- Carries the ball feeder of a serving robot: a gearmotor, a screw shaft beside the ball track, and a gear block.
- Datum: x forward from the column's axis, y from the track's middle, z from the floor plate.
- Gearmotor: mounting face at x 326, motor in front, shaft at y 0, z 30, boss 12 mm. Three M3 screws on the upper half of a 31 mm circle centred 7 mm above the shaft.
- Screw shaft: parallel, at y -31, z 30. Front bush 10 mm outside and 8 mm long; it takes about 30 N of forward thrust.
- Rear bearing block: x 145 to 155, bore 26 mm above its foot, two M3 screws from below at y -36 and -26.
- Gear block: sits at z 62, M3 screws at x 322.5, y ±7.
- Floor plate: M4 screws from below at (127, -32), (292, -33), (292, 12).
- Balls and a hatch need y -21 to 21 behind x 260.
- 3,000 a year.

Two gears run between the motor and the screw shaft, so their 31 mm spacing matters more than strength. One casting holds both, and both bores are machined through the same wall. A380 die casting suits 3,000 a year and leaves only holes to machine.

The front wall is 8 mm thick at its foot and thins to 6.7 mm at the top as draft. That gives the 8 mm bush nearly its full length. The thrust barely loads it: 30 N × 26 mm over a 64 x 8 mm root is about 1 MPa.

The sole is 4 mm thick, which puts the rear block's bore at 30 mm. Behind x 272 it narrows to a strip from y -44 to -21, leaving the track and hatch free. Bosses raise the M4 threads to 8.5 mm. The rear block's screws are countersunk from below, so the sole lies flat on the plate.

The part in build123d (millimetres):

```python
"""Feeder bracket."""

import math
from functools import cache
from build123d import *

CLEAR = {2.2: 2.5, 2.9: 3.2, 3: 3.4, 3.5: 4, 4: 4.5, 5: 5.5, 6: 6.6}
HATCH_HALF = 21
THROAT_X = 284
TRACK_Z = 30
MODULE = 1
MOTOR_TEETH = 33
SCREW_TEETH = 29
SCREW_Y = -MODULE * (MOTOR_TEETH + SCREW_TEETH) / 2
SCREW_X = 157.2
FEEDER_REAR, FEEDER_FRONT, FEEDER_WALL, FEEDER_H, SOLE_T = 120, 326, 8, 62, 4
FEEDER_SCREWS = [(127, -32), (292, -33), (292, 12)]
BUSH_D = 10
BUSH_FLANGE = 2
END_PLAY = 0.2
BEARER_X, BEARER_SIZE = SCREW_X - END_PLAY - BUSH_FLANGE, (10, 18, 35)  # its front face
BEARER_SCREWS = [(BEARER_X - BEARER_SIZE[0] / 2, SCREW_Y + y) for y in (-5, 5)]
GEARMOTOR_OFF, GEARMOTOR_RING = 7, 31
GEARMOTOR_HOLES = [(GEARMOTOR_RING / 2 * math.cos(a), GEARMOTOR_OFF + GEARMOTOR_RING / 2 * math.sin(a)) for a in (math.pi / 6, math.pi / 2, 5 * math.pi / 6)]
GEARMOTOR_SCREW_X = FEEDER_FRONT - 7
BLOCK_SCREWS = [(38.5, -7), (38.5, 7)]


def shifted(spots, by):
    return [(x + by[0], y + by[1]) for x, y in spots]


LOW = (Align.CENTER, Align.CENTER, Align.MIN)
CUT, KEEP = Mode.SUBTRACT, Mode.INTERSECT


def level(z):
    return Plane.XY.offset(z)


def side(y):
    """x and z as seen from the near side; lengths run toward -y."""
    return Plane.XZ.offset(-y)


def across(x):
    """y and z; lengths run toward +x."""
    return Plane.YZ.offset(x)


def outline(*corners):
    """A sketch through corners (x, y) or (x, y, radius)."""
    with BuildSketch() as sketch:
        Polygon(*[c[:2] for c in corners], align=None)
        for x, y, radius in (c for c in corners if len(c) > 2):
            fillet(sketch.vertices().sort_by_distance((x, y, 0))[0], radius)
    return sketch.sketch


def rect(x0, x1, y0, y1, radius=0):
    return outline(*[(x, y, radius) if radius else (x, y) for x, y in ((x0, y0), (x1, y0), (x1, y1), (x0, y1))])


def prism(plane, sketch, length, draft=0, mode=Mode.ADD):
    """Extrudes the sketch from the plane; draft narrows it as it goes."""
    for face in sketch.faces():
        face = plane * face
        extrude(face if length > 0 else -face, abs(length), taper=draft, mode=mode)


def pegs(plane, spots, d, length, draft=0, mode=Mode.ADD):
    """Round bosses of diameter d at the plane; draft narrows them as they go."""
    tip = d / 2 - abs(length) * math.tan(math.radians(draft))
    with Locations(*[Location(plane) * Location(spot, (0 if length > 0 else 180, 0, 0)) for spot in spots]):
        if draft:
            Cone(d / 2, tip, abs(length), align=LOW, mode=mode)
        else:
            Cylinder(d / 2, abs(length), align=LOW, mode=mode)


def holes(plane, spots, d, length, draft=0):
    pegs(plane, spots, d, length, draft, CUT)


@cache
def feeder_casting():
    rear, front, lean = FEEDER_REAR, FEEDER_FRONT, math.tan(math.radians(1.2))
    with BuildPart() as casting:
        prism(across(front), outline((-42, 0), (22, 0), (20.3, FEEDER_H, 4), (-19, FEEDER_H, 6), (-41, 36, 8)), -FEEDER_WALL)
        prism(side(30), outline((rear, 0), (front - FEEDER_WALL, 0), (front - FEEDER_WALL + 70 * lean, 70), (rear, 70)), 80, mode=CUT)
        with BuildPart(mode=Mode.PRIVATE) as sole:
            prism(level(0), outline((rear, -44, 5), (front + 5, -44), (front + 5, 24), (272, 24, 8), (272, -HATCH_HALF, 10), (rear, -HATCH_HALF, 5)), SOLE_T, 3)
            prism(level(0), rect(0, front, -50, 30), SOLE_T, mode=KEEP)
        add(sole.part)
        pegs(level(SOLE_T), FEEDER_SCREWS, 9.5, 4.5, 3)
    return casting.part


motor_holes = shifted(GEARMOTOR_HOLES, (0, TRACK_Z))
with BuildPart() as bracket:
    add(feeder_casting())
    holes(across(FEEDER_FRONT), [(SCREW_Y, TRACK_Z)], BUSH_D, -FEEDER_WALL)  # H7, for the bush
    holes(across(FEEDER_FRONT), [(0, TRACK_Z)], 12.3, -FEEDER_WALL)
    holes(across(FEEDER_FRONT), motor_holes, CLEAR[3], -FEEDER_WALL)
    holes(across(GEARMOTOR_SCREW_X - 0.5), motor_holes, 7.72, 2.3, 45)
    holes(level(FEEDER_H), shifted(BLOCK_SCREWS, (THROAT_X, 0)), 3, -10)
    holes(level(0), FEEDER_SCREWS, 4, 9)
    holes(level(0), BEARER_SCREWS, CLEAR[3], SOLE_T)
    holes(level(0), BEARER_SCREWS, 7, 1.9, 45)

result = bracket.part
```
